Small service door, flush in a vehicle's painted 3 mm side panel.
- Datum: the middle of the opening, which is 555 mm wide and 210 mm high; depths are from the panel's outer face.
- Hinges: bought weld-on pins at top and bottom, on an upright axis 265.5 mm to one side and 9 mm deep. Their eyes are welded to the door.
- Lock: bought cam lock, 19 mm body with two flats 16 apart, and a cam that reaches 35 mm.
- The cam hooks behind a keeper that starts 256 mm to the other side and is centred 3 mm below the middle.
- It must open past 90° without touching the panel.
- Opened by hand for charging; indoors.
- 80 a year.

The door only closes a hole, so it can be one flat sheet. I take 3 mm S235, the same thickness as the panel, so both faces lie flush and the hinge eyes weld on well. It weighs 2.7 kg.

It measures 550 x 205 mm, which leaves 2.5 mm all round. The hinge edge needs that gap: its outer corner swings on a radius of hypot(9.5, 9) = 13.1 mm, and the panel's inner edge is 13.4 mm from the axis. It passes, but only just, so the pins are welded to the panel with the hatch held centred in its opening.

The lock's hole is 230 mm from the middle, which laps the cam 9 mm behind the keeper. Two flats, 16.2 mm apart, keep the lock from turning with its key. Outline and hole are laser cut together, and paint follows the welding.

The model, in CadQuery:

```python
"""Hatch. x runs from the vehicle's middle and y up from the floor, so the middle of the opening is at (1000, 307); z = 0 is the outer face."""

import math

import cadquery as cq

SKIN = 3
HATCH_W, HATCH_H, HATCH_X, HATCH_Z = 550, 205, 1000, 307
HATCH_LOCK_X = 1230
LOCK_Z = 304
LOCK_D = 19
LOCK_FLATS = 16


def lock_hole(x):
    r = LOCK_D / 2 + 0.1
    flat = (LOCK_FLATS + 0.2) / 2
    w = math.sqrt(r**2 - flat**2)
    return (
        cq.Workplane("XY", origin=(x, LOCK_Z, 0))
        .moveTo(-w, -flat)
        .lineTo(w, -flat)
        .threePointArc((r, 0), (w, flat))
        .lineTo(-w, flat)
        .threePointArc((-r, 0), (-w, -flat))
        .close()
        .extrude(-SKIN)
    )


hatch = (
    cq.Workplane("XY", origin=(HATCH_X, HATCH_Z, 0))
    .rect(HATCH_W, HATCH_H)
    .extrude(-SKIN)
    .edges("|Z")
    .fillet(2)
    .cut(lock_hole(HATCH_LOCK_X))
)

result = hatch
```
